Your part is the floor of a small suction fan and carries its motor. Datum: fan axis, with z 0 on the tops of four chassis posts at (-27.5, -28), (34, -27.5), (39.5, 58) and (-25, 64), for 2.6 mm screws. The motor hangs below with its face at z 0: 24.4 mm across, a 6 mm boss 1.2 mm high, and two M2 threads 17 mm apart along x. The M2 x 4 screws may enter 3 mm at most; their heads are 1.6 mm high. Above turns a 50 mm impeller at 9,000 rpm, its hub from z 2.2 and its disc from z 3.8. A cover with a 1.5 mm wall stands on your part. Its wall's inside follows arcs of radius 30, 34 and 38 about (-2, -2), (2, -2) and (2, 2), from +y by -x and -y to +x, then opens to a mouth 60 mm wide at y 89. It must be located, and the joint must hold 200 Pa. 200,000 a year.

The impeller's hub starts 2.2 mm above the motor's face, so there is little height for a floor. I make it 1.5 mm thick, in moulded ABS. That leaves 0.7 mm under the hub, and the motor screws enter 2.5 mm, safely short of the windings. Their heads end at 3.1 mm, under the disc.

A hole of 6.1 mm centres the motor on its boss. The outline follows the cover's spiral, 1.5 mm outside it, so the wall has a full face to stand on. Just inside the wall runs a lip 2 mm high, 0.2 mm clear, which centres the cover and makes the leak path turn a corner. It stops short of the mouth, where it would stand in the air's way.

Four ears carry the screws down to the posts. The same screws can clamp the cover, so it needs none of its own.

The part in CadQuery (millimetres):

```python
"""Fan plate. x and y are the brief's; z counts from the ground under the robot, so the posts' tops, the brief's z 0, lie at z 26."""

import math
import cadquery as cq

THIN = 1.5
THIN_R = THIN / 2
DRAFT = 1.0
BIG_HOLE = 3.1

MOTOR_300 = (24.4, 24.4, 12.3, 2.5, 2.5, 8, 6, 1.2)
FAN_MOTOR_SCREWS = [(8.5, 0), (-8.5, 0)]  # M2 threads of the 300 motor
FAN_Z = 26
SCROLL_R, SCROLL_STEP, MOUTH_W, MOUTH_Y = 30, 4, 60, 89
FAN_SCREWS = [(-27.5, -28), (34, -27.5), (39.5, 58), (-25, 64)]


def lean(height, angle=DRAFT):
    return abs(height) * math.tan(math.radians(angle))


def on_arc(centre, radius, angle):
    a = math.radians(angle)
    return centre[0] + radius * math.cos(a), centre[1] + radius * math.sin(a)


def scroll(grow, z):
    """The spiral of three quarter arcs, and the outlet that runs from it to the rear."""
    half, mouth = SCROLL_STEP / 2, MOUTH_W / 2 + grow
    centres, radius = [(-half, -half), (half, -half), (half, half)], SCROLL_R + grow
    tongue, across, along = 90 + 2.6 * grow, mouth - half, MOUTH_Y + grow - half
    r1, r2 = radius + SCROLL_STEP, radius + 2 * SCROLL_STEP
    tangent = math.degrees(math.atan2(along, across) - math.acos(r2 / math.hypot(across, along)))
    start = on_arc(centres[0], radius, tongue)
    wire = (
        cq.Workplane(origin=(0, 0, z))
        .moveTo(*start)
        .threePointArc(on_arc(centres[0], radius, (tongue + 180) / 2), on_arc(centres[0], radius, 180))
        .threePointArc(on_arc(centres[1], r1, 225), on_arc(centres[1], r1, 270))
        .threePointArc(on_arc(centres[2], r2, 315 + tangent / 2), on_arc(centres[2], r2, tangent))
        .lineTo(mouth, MOUTH_Y + grow)
        .lineTo(-mouth - 0.6 * grow, MOUTH_Y + grow)
        .close()
        .val()
    )
    corner = cq.Workplane(obj=wire).vertices(cq.selectors.NearestToPointSelector((*start, z))).vals()
    return wire.fillet2D(THIN_R + THIN - grow, corner)  # the tongue


def scroll_prism(grow, z0, z1, draft=DRAFT):
    """The scroll at z0, narrowing toward z1."""
    ends = [scroll(grow, z0), scroll(grow - lean(z1 - z0, draft), z1)]
    return cq.Workplane(obj=cq.Solid.makeLoft(ends, True))


top = FAN_Z + THIN

# lip that locates the scroll cover
lip = (
    scroll_prism(-0.2, top, top + 2, draft=2)
    .cut(scroll_prism(-1.4, top + 2, top))
    .cut(cq.Workplane(origin=(0, MOUTH_Y, top)).box(2 * MOUTH_W, 8, 2, centered=(True, True, False)))
)

plate = (
    cq.Workplane(origin=(0, 0, FAN_Z))
    .add(scroll(THIN, FAN_Z))
    .toPending()
    .extrude(THIN)
)

ear = (
    cq.Workplane(origin=(-3.6, 0, FAN_Z))
    .box(10.6, 7.2, THIN, centered=(False, True, False))
    .edges("|Z")
    .fillet(3.4)
)
for x, y in FAN_SCREWS:
    toward = math.degrees(math.atan2(-y, -x)) if y < 0 else 180 * (x > 0)
    plate = plate.union(ear.rotate((0, 0, 0), (0, 0, 1), toward).translate((x, y, 0)))

plate = (
    plate
    .cut(cq.Workplane(origin=(0, 0, FAN_Z)).circle((MOTOR_300[6] + 0.1) / 2).extrude(THIN))
    .edges(cq.selectors.NearestToPointSelector((0, 0, FAN_Z)))
    .chamfer(0.3)
    .cut(cq.Workplane(origin=(0, 0, FAN_Z)).pushPoints(FAN_MOTOR_SCREWS).circle(2.3 / 2).extrude(THIN))
    .cut(cq.Workplane(origin=(0, 0, FAN_Z)).pushPoints(FAN_SCREWS).circle(BIG_HOLE / 2).extrude(THIN))
)

result = plate.union(lip)
```
